In a robot's hip, a 12 mm shaft drives two parallel 8 mm bars through this part, which must pass on 44 N·m in both directions without play. Take the shaft's axis as datum, with y along the bars: these stand at x = ±28 mm, their ends at y = −5.5 mm, and a sliding carriage, a close fit on one and a loose fit on the other, loads them sideways 32 to 86.5 mm from the axis. The shaft has two opposite keys, 4 mm wide and 20 mm long, on the x axis, their tops 7.5 mm from the centre, and a circlip and a spacer 20 mm apart hold the part endways. The carriage comes down to y = 12.9 mm, and nothing may reach beyond 38 mm from the axis; two a year, in a dry laboratory.

At 44 N·m the carriage pushes with about 510 N at its far end, and with about 1380 N nearest the shaft. If the bars share it, each puts up to 19 N·m into its socket, and the keys, two counted as one and a half, press on the hub at about 160 MPa; the push reverses with every step. I choose 7075-T6, milled from a 20 mm thick block, with two keyways broached.

The top lies at y = 12, 0.9 mm below the carriage. That makes the sockets 17.5 mm deep, and the bars' moment presses on their edges with about 54 MPa, or about 107 MPa where the close-fitting bar takes the whole push, as it can nearest the shaft; 7075-T6 bears both. Each bar stands on its socket's floor and is held by an M4 set screw from the side; another from the top holds the shaft, and the hub is bonded as well to take out the keys' play. The bars' screws press across the push and cannot stop the bars rocking in their sockets: with an H7 socket and an h6 bar that is up to 0.2 mm at the carriage. So I bond the bars in too, with retaining compound like the hub's, which fills the clearance of at most 0.024 mm. They cure with the carriage run out to their far end, so that it slides freely once they are set. A worn bar then means a new base, as the heat that frees it would soften 7075-T6.

The outline is a 35 mm radius trimmed to 69 mm wide, so its furthest corner is 36.5 mm from the axis. Windows behind the shaft and slots beside it remove weight, leaving 4.5 mm or more between them and the bars and keyways. The thinnest wall is the 2.5 mm outside each bar.

The model, in CadQuery:

```python
"""Hip arm base."""

import cadquery as cq

SHAFT = 12
KEY = 4
KEY_TOP = 7.8
MOUNT = 38
MOUNT_THICK = 13
PIVOT_BLOCK = 8
SPIGOT_HEIGHT = 11.35
BAR = 8
BAR_LENGTH = 111
BASE_THICK = 20


class Mechanism:
    """The sizes of the spring mechanism that this part carries."""

    def __init__(self, name, travel, rate, stiffest, turns, strip):
        self.name, self.travel, self.rate, self.stiffest, self.turns, self.strip = name, travel, rate, stiffest, turns, strip
        self.spring = SPIGOT_HEIGHT + travel
        self.mount = PIVOT_BLOCK / 2 + self.spring
        self.bar = self.mount + MOUNT_THICK / 2
        self.tie = stiffest + MOUNT / 2


HIP = Mechanism("Hip", travel=6.15, rate=94.54, stiffest=86.5, turns=7, strip=0.605)
HIP_BASE_TOP = 12
HIP_BASE_RADIUS = 35
HIP_BASE_BACK = 31


def pair(x, y):
    return [(-x, y), (x, y)]


def window(corners, radius):
    """A polygon with rounded corners, as deep as the base."""
    return (
        cq.Workplane("XY")
        .polyline(corners)
        .close()
        .extrude(BASE_THICK / 2, both=True)
        .edges("|Z")
        .fillet(radius)
    )


BAR_SCREW_AT = {"Hip": 2, "Leg": -4}


def hip_base_body():
    half = HIP.bar + MOUNT_THICK / 2
    middle = (True, False, True)
    limits = cq.Workplane("XY").box(
        2 * half, HIP_BASE_BACK + HIP_BASE_TOP, BASE_THICK, centered=middle
    ).translate((0, -HIP_BASE_BACK, 0))
    body = (
        cq.Workplane("XY")
        .circle(HIP_BASE_RADIUS)
        .extrude(BASE_THICK / 2, both=True)
        .union(cq.Workplane("XY").box(2 * half, HIP_BASE_TOP, BASE_THICK, centered=middle))
        .intersect(limits)
        .cut(window([(-8.5, -12), (8.5, -12), (8.5, -26), (-8.5, -26)], 3.2))
    )
    for side in (-1, 1):
        body = body.cut(window([(side * 12.5, -11), (side * 31, -11), (side * 12.5, -29)], 3.2))
    slots = (
        cq.Workplane("XY")
        .pushPoints(pair(16, 0.5))
        .slot2D(14, 7, 90)
        .extrude(BASE_THICK / 2, both=True)
    )
    return body.cut(slots)


mechanism = HIP
screw_wall = HIP_BASE_TOP

shaft = cq.Workplane("XY").circle(SHAFT / 2).extrude(BASE_THICK / 2, both=True)
key = cq.Workplane("XY").box(2 * KEY_TOP, KEY, BASE_THICK)

# Bars and shaft are bonded in, which takes out their play; the set screws alone would not
bars = (
    cq.Workplane("XZ", origin=(0, mechanism.tie, 0))
    .pushPoints(pair(mechanism.bar, 0))
    .circle(BAR / 2)
    .extrude(BAR_LENGTH)
)
bar_screws = (
    cq.Workplane("XY")
    .pushPoints(pair(mechanism.bar, BAR_SCREW_AT[mechanism.name]))
    .circle(4 / 2)
    .extrude(BASE_THICK / 2)
)
shaft_screw = cq.Workplane("XZ").circle(4 / 2).extrude(-screw_wall)

result = (
    hip_base_body()
    .cut(shaft)
    .cut(key)
    .cut(bars)
    .cut(bar_screws)
    .cut(shaft_screw)
)
```
